Behind a dredging crawler, a swinging channel guides the umbilical. It turns on an upright pin held by two of these lugs, one above the other, 50 mm apart.
- Pin: 25 mm, its axis 115 mm behind the hull's flat rear wall.
- A keeper plate locks the pin from the upper lug. Its two M6 screws sit 21.5 mm from the pin's axis toward the hull, 24 mm apart.
- The channel is 122 mm wide inside, and its side walls begin level with the pin's axis. The upper lug stands between them and must stop the swing at 55 degrees each way.
- Load: 1 kN sideways at the channel's mouth, 355 mm from the pin, when it rests on the stop; 300 N downward.
- Under water, in silt. 120 lugs a year.

The stop angle gives the width. The front edge of a side wall is 61 mm from the pin, and it meets the lug's flank when 61 x cos 55° = 35 mm. So the lug is 70 mm wide with parallel sides, and its end is a 35 mm radius about the pin.

I laser-cut it from 8 mm S355 and weld it to the wall. At the stop the side pull makes at most 1,000 x 470 = 470 Nm at the root. If one lug takes it all, that is 72 MPa. The 300 N downward bends it the thin way with 46 MPa.

The pin's hole is reamed in line through both lugs after welding, since welding would pull separate holes out of line. The keeper's holes are tapped M6 then too. Both lugs have them, so upper and lower are the same piece.

CAD program (build123d, mm):

```python
"""Guide lug. The origin is on the pin's axis, halfway through the plate, and the hull lies toward -y.
HULL_REAR and GUIDE_Y are the places of the rear wall and the pin along the crawler."""

from math import acos, atan2, cos, degrees, hypot, radians, sin
from build123d import *

def toward(start, length, angle):
    """The point at a length and an angle from a start, in a plane."""
    return start[0] + length * cos(radians(angle)), start[1] + length * sin(radians(angle))


def face(origin, normal=(0, 0, 1), x_dir=None):
    """A work plane."""
    return Plane(origin, x_dir or ((0, 1, 0) if normal[0] else (1, 0, 0)), normal)


UP = (0, 0, 1)
FORE = (0, -1, 0)
PLATE = 8
JOURNAL = 25
HULL_REAR = 715
GUIDE_Y = 830
GUIDE_LUG_W = 70
KEEPER_OFFSET = 9
KEEPER_SCREWS = ((0, -12), (0, 12))


def outline(plane, *corners):
    """A polygon; a third number rounds that corner."""
    with BuildSketch(plane) as shape:
        Polygon(*[c[:2] for c in corners], align=None)
        for x, y, radius in (c for c in corners if len(c) == 3):
            fillet(shape.vertices().sort_by_distance((x, y, 0))[0], radius)
    return shape.sketch


def nosed(plane, centre, radius, *corners):
    """A lug: corners that run anticlockwise, closed by tangents to a round nose."""
    def touch(corner, hand):
        dx, dy = corner[0] - centre[0], corner[1] - centre[1]
        return toward(centre, radius, degrees(atan2(dy, dx) + hand * acos(radius / hypot(dx, dy))))
    body = outline(Plane.XY, centre, touch(corners[0], -1), *corners, touch(corners[-1], 1))
    with BuildSketch(plane) as shape:
        add(body)
        with Locations(centre):
            Circle(radius)
    return shape.sketch


def holes(plane, points, diameter, depth):
    """Plain holes, down from a plane."""
    with Locations(plane), Locations(*points):
        Cylinder(diameter / 2, depth, align=(Align.CENTER, Align.CENTER, Align.MAX), mode=Mode.SUBTRACT)


def pin_seat(plane, pin, thickness):
    """A pin's hole, and the two tapped holes of its keeper on the plane's +x side."""
    holes(plane, [(0, 0)], pin, thickness)
    holes(plane, [(pin / 2 + KEEPER_OFFSET, y) for _, y in KEEPER_SCREWS], 6, thickness)


half, root = GUIDE_LUG_W / 2, HULL_REAR - GUIDE_Y
with BuildPart() as lug:
    extrude(nosed(Plane.XY, (0, 0), half, (-half, root), (half, root)), PLATE / 2, both=True)
    pin_seat(face((0, 0, PLATE / 2), UP, FORE), JOURNAL, PLATE)

result = lug.part
```
